- Sliding half of a small carriage, 35.5 mm long, running dry in an aluminium channel. Heights are from the rail's underside.
- Rail: tracks at 2, a central ridge up to 4 and 17.6 wide at its foot, channel 24.2 wide, lips from 7.8 to 9 with an 18 opening. The channel's width strays by 0.15 in all.
- Lead screw: 5 diameter, axis at 14.
- Nut: 9 x 9 x 12 along the screw, its end faces 7.5 square inside their chamfers. It must not turn, must float 0.4 to each side, and have about 0.06 lengthwise. This half takes all its thrust, up to 180 N.
- Cover: 22 wide, meets this part at 14. Four M1.6 screws on 15 x 17 reach 2.2 below the joint; two 2 mm pegs, 2 long, sit 7 either side of centre.
- Payload: 40 N across, any direction, applied 22 up. Speed 4 mm/s.
- 10,000 a year.

It rubs on aluminium without grease, so it is moulded in a bearing grade of acetal.

The foot is 23.9 mm wide. That leaves 0.3 mm in all, just over the 0.25 mm that mould and rail stray. It has another 0.3 mm under the lips. The neck is only 12.4 mm wide and stays 2.8 mm from each lip, so only the foot guides.

Each runner has a flat of about 2.1 mm on its track. A side load rolls the carriage and puts 40 x 17 / 21 = 32 N on one of them: 32 / (2.1 x 35) = 0.44 MPa. Between the runners a tunnel clears the ridge by 1.2 mm.

A mould cannot hold 0.06 mm on the nut's length, so the pocket is moulded small and milled to 12.06 x 9.8 mm. The nut thrusts on about 13 mm² of its end wall, 14 MPa at 180 N.

The milled corners have a radius of 0.75 mm, which a 1.5 mm cutter leaves. That is the most that lets the nut float its 0.4 mm to each side while it thrusts on the end wall: 9.8 / 2 - (7.5 / 2 + 0.4) = 0.75 mm. With corners of 1.1 mm its end edges would run into them after about 0.3 mm at best, midway in its end play, and after only 9.8 / 2 - 1.1 - 7.5 / 2 = 0.05 mm when it thrusts.

The M1.6 screws need metal threads, so four holes of 2.6 mm, 3.2 deep, take brass inserts.

The model, in CadQuery:

```python
"""Carriage base. The moulding, with the nut's pocket milled to size."""

from math import radians, tan
import cadquery as cq

DRAFT = 0.6  # degrees, on all mouldings
SLOPE = tan(radians(DRAFT))
STOCK = 0.3  # on moulded and cast faces that are machined
PLAY = 0.15  # on each side of a moulding in its guide; the mould strays 0.1 and the extrusion 0.15 in all
LEAD_IN, ROOT_R = 0.3, 0.6  # chamfer where pieces go together; radius in inside corners
AXIS_Z = 14  # screw centre above the rail's underside
RAIL_W, RAIL_H = 27, 9
RAIL_WALL = 1.4
LIP_GAP, LIP_T = 18, 1.2
TRACK_Z = 2
CHANNEL_W, LIP_Z = RAIL_W - 2 * RAIL_WALL, RAIL_H - LIP_T
DECK_Z = 5.2  # roof of the tunnel, clear of the rail's ridge
CARRIAGE_L = 35.5
CARRIAGE_W = 22
CARRIAGE_R = 2
JOIN_PITCH_X, JOIN_PITCH_Y = 15, 17
HOUSE_WALL = 2
CHANNEL_D = 6  # round the screw
PEG_D = 2
PEG_L = 2
PEG_Y = 7
SHELF_Z, SHELF_CHAMFER = 10, 1
NECK_W, RUNNER_W, RUNNER_CHAMFER, RUNNER_R = 12.4, 2.6, 0.5, 1
FOOT_W, FOOT_BOTTOM, FOOT_TOP = CHANNEL_W - 2 * PLAY, TRACK_Z, LIP_Z - 2 * PLAY
NUT_S = 9
NUT_L = 12
NUT_PLAY, NUT_END_PLAY = 0.8, 0.06  # across and along the screw
NUT_POCKET_L, NUT_POCKET_W = NUT_L + NUT_END_PLAY, NUT_S + NUT_PLAY
NUT_POCKET_R, NUT_POCKET_DEPTH = 0.75, 5.7  # a larger radius would catch the nut's end edges before its play is used up
JOIN_SCREW = (1.6, 8, 3, 1.6, 1.5)
INSERT_L, INSERT_WALL = 3, 0.5


def both_sides(half):
    """A symmetric outline from its right half."""
    return [*half, *[(-x, y) for x, y in reversed(half)]]


def pocket(length, width, radius, depth, taper=0, x=0):
    """The room in a round-cornered pocket, down from the carriage's joint face."""
    outline = cq.Sketch().rect(length, width).vertices().fillet(radius)
    return cq.Workplane("XY", origin=(x, 0, AXIS_Z)).placeSketch(outline).extrude(-depth, taper=taper)


def nut_pocket(length, width, bay_w):
    """The nut's pocket as moulded and the two cored bays beside it."""
    wall_x = length / 2 + HOUSE_WALL
    bay = CARRIAGE_L / 2 - HOUSE_WALL - wall_x
    depth = AXIS_Z - FOOT_TOP
    room = pocket(length, width, NUT_POCKET_R - STOCK, depth, DRAFT)
    for x in (-wall_x - bay / 2, wall_x + bay / 2):
        room = room.union(pocket(bay, bay_w, 0.4, depth, DRAFT, x))
    return room


def pocket_mouth(length):
    """The lead-in round the nut's pocket."""
    return pocket(length + 2 * LEAD_IN, NUT_POCKET_W + 2 * LEAD_IN, NUT_POCKET_R + LEAD_IN, 1.5 * (LEAD_IN + STOCK), 45)


def carriage_block(width, radius, bottom, top):
    """A block whose ends lean back from the middle, for draft."""
    end = CARRIAGE_L / 2 - width / 2 * SLOPE
    return (
        cq.Workplane("XY", origin=(0, 0, bottom))
        .polyline(both_sides([(end, -width / 2), (CARRIAGE_L / 2, 0), (end, width / 2)]))
        .close()
        .extrude(top - bottom)
        .edges("|Z")
        .edges("<Y or >Y")
        .fillet(radius)
    )


def tunnel():
    """The room between the runners, over the rail's ridge."""
    half = [(FOOT_W / 2 - RUNNER_W, FOOT_BOTTOM), (FOOT_W / 2 - RUNNER_W - RUNNER_CHAMFER, DECK_Z)]
    return (
        cq.Workplane("YZ")
        .polyline(both_sides(half))
        .close()
        .extrude(CARRIAGE_L, both=True)
        .edges("|X")
        .edges(">Z")
        .fillet(ROOT_R)
    )


def base_moulding():
    """The sliding foot, with a shelf above the rail's lips; the origin is level with the rail's underside, under the foot's middle."""
    foot, shelf, neck, c = FOOT_W / 2, CARRIAGE_W / 2, NECK_W / 2, RUNNER_CHAMFER
    body = carriage_block(FOOT_W, RUNNER_R, FOOT_BOTTOM, RAIL_H).union(
        carriage_block(CARRIAGE_W, CARRIAGE_R, RAIL_H, AXIS_Z)
    )

    # Grooves for the lips, and the tunnel over the rail's ridge
    roots = [(neck, SHELF_Z - PLAY), (neck, FOOT_TOP + PLAY)]
    groove = (
        cq.Workplane("YZ")
        .polyline([
            (foot, FOOT_TOP - c), (foot, SHELF_Z + SHELF_CHAMFER + foot - shelf), (shelf - SHELF_CHAMFER, SHELF_Z), *roots,
            (LIP_GAP / 2 - PLAY, FOOT_TOP), (foot - c, FOOT_TOP),
        ])
        .close()
        .extrude(CARRIAGE_L, both=True)
        .edges("|X")
        .edges("<Y")
        .fillet(ROOT_R)
    )
    corner = (
        cq.Workplane("YZ")
        .polyline([(foot - c, FOOT_BOTTOM), (foot, FOOT_BOTTOM), (foot, FOOT_BOTTOM + c)])
        .close()
        .extrude(CARRIAGE_L, both=True)
    )
    for tool in (groove, corner):
        body = body.cut(tool).cut(tool.mirror("XZ"))
    body = body.cut(tunnel())

    body = body.cut(nut_pocket(NUT_POCKET_L - 2 * STOCK, NUT_POCKET_W - 2 * STOCK, NUT_S))
    body = body.cut(pocket_mouth(NUT_POCKET_L))
    channel = cq.Workplane("YZ", origin=(0, 0, AXIS_Z)).circle(CHANNEL_D / 2).extrude(CARRIAGE_L, both=True)
    body = body.cut(channel)

    joint = cq.Workplane("XY", origin=(0, 0, AXIS_Z))
    return (
        body.copyWorkplane(joint)
        .rarray(JOIN_PITCH_X, JOIN_PITCH_Y, 2, 2)
        .hole(JOIN_SCREW[0] + 2 * INSERT_WALL, INSERT_L + 0.2)
        .copyWorkplane(joint)
        .pushPoints([(0, -PEG_Y), (0, PEG_Y)])
        .cskHole(PEG_D + 2 * PLAY, PEG_D + 2 * (PLAY + LEAD_IN), 90, PEG_L + 0.4)
    )


result = base_moulding().cut(pocket(NUT_POCKET_L, NUT_POCKET_W, NUT_POCKET_R, NUT_POCKET_DEPTH))
```
